Inside a flat gearbox, this wheel takes the drive from a 12-tooth pinion and passes it to the hub that it sits on, at 3.25:1.

Heights are from the cover's inner face. The pinion has module 0.4, 20 degrees and profile shift +0.3. Its hardened teeth lie from 2.4 to 4.6 mm, and its axis is 10.2 mm away. The hub has a hardened knurl of 4.86 mm from 2.8 to 4.3 mm, where a shoulder stops the wheel; the wheel goes on from below. Other wheels overlap this one in plan: one ends at 2.4 mm, the next begins at 4.7 mm.

It turns at up to 650 rpm in grease. A jam puts 54 N on the teeth for some seconds; normal running is about a sixth of that. We build 100,000 a year.

The ratio asks for 39 teeth. A profile shift of −0.3 balances the pinion's, so the centre distance stays at 10.2 mm.

Between the neighbouring wheels there are 2.3 mm. A width of 1.5 mm fills the knurl and leaves 0.4 mm on each side. On that width a jam puts 0.418 × √(57.5 × 206,000 / (1.5 × 0.63)) = 1,480 MPa on the flanks, if one pair takes it all. That is too much for brass, so the wheel is 42CrMo4. It is bought already hardened, so no quench can warp the thin disc after cutting.

Discs are blanked from strip, reamed and hobbed in a stack, which a flat wheel without a hub allows. The bore is 4.80 mm, 0.06 mm less than the harder knurl, which bites into it. A 0.2 mm lead-in on the upper face guides the wheel on.

The part in FreeCAD (millimetres):

```python
"""Wheel B. z = 0 is its lower face, 2.8 mm above the cover's inner face."""

import math
import FreeCAD as App
import Part
from FreeCAD import Vector


def polar(radius, angle):
    return Vector(radius * math.cos(math.radians(angle)), radius * math.sin(math.radians(angle)), 0)


def wheel_of(mesh):
    return mesh[0], mesh[2], -mesh[3]


SMALL_LEAD_IN = 0.2
MESH_B = (0.4, 12, 39, 0.3)
PRESSURE_ANGLE = 20
BACKLASH = 0.03  # off each tooth
WHEEL_B_W = 1.5
SPIGOT_B = 4.8


def gear_outline(module, teeth, shift):
    """Involute teeth, the first on +x."""
    alpha = math.radians(PRESSURE_ANGLE)
    pitch = module * teeth / 2
    base, tip, root = pitch * math.cos(alpha), pitch + module * (1 + shift), pitch - module * (1.25 - shift)
    thick = module * (math.pi / 2 + 2 * shift * math.tan(alpha)) - BACKLASH

    def half_angle(r):
        a = math.acos(min(base / r, 1))
        return math.degrees(thick / (2 * pitch) + math.tan(alpha) - alpha - math.tan(a) + a)

    radii = [base + (tip - base) * (k / 4) ** 1.5 for k in range(5)]
    foot, blend = half_angle(base), module / 4
    swing, belly = math.degrees(blend / root), 1 - math.sqrt(0.5)
    edges = []
    for middle in (k * 360 / teeth for k in range(teeth)):
        sides = []
        for side in (-1, 1):
            points = [polar(r, middle + side * half_angle(r)) for r in radii]
            flank = Part.BSplineCurve()
            flank.interpolate(points)
            corner = [polar(root + up * blend, middle + side * (foot + out * swing)) for up, out in ((1, 0), (belly, belly), (0, 1))]
            sides.append([Part.Arc(*corner).toShape(), Part.makeLine(corner[0], points[0]), flank.toShape()])
        edges += sides[0]
        edges.append(Part.Arc(*(polar(tip, middle + k * half_angle(tip)) for k in (-1, 0, 1))).toShape())
        edges += reversed(sides[1])
        gap = 180 / teeth - foot - swing
        edges.append(Part.Arc(*(polar(root, middle + 180 / teeth + k * gap) for k in (-1, 0, 1))).toShape())
    return Part.Face(Part.Wire(edges))


def bore_rims(piece, bore):
    rims = [e for e in piece.Edges if isinstance(e.Curve, Part.Circle) and abs(e.Curve.Radius - bore / 2) < 0.001 and e.isClosed()]
    return sorted(rims, key=lambda e: e.CenterOfMass.z)


teeth = gear_outline(*wheel_of(MESH_B))
wheel = teeth.extrude(Vector(0, 0, WHEEL_B_W))
wheel = wheel.cut(Part.makeCylinder(SPIGOT_B / 2, WHEEL_B_W + 2, Vector(0, 0, -1)))
wheel = wheel.makeChamfer(SMALL_LEAD_IN, [bore_rims(wheel, SPIGOT_B)[-1]])

result = wheel
Part.show(result)
```
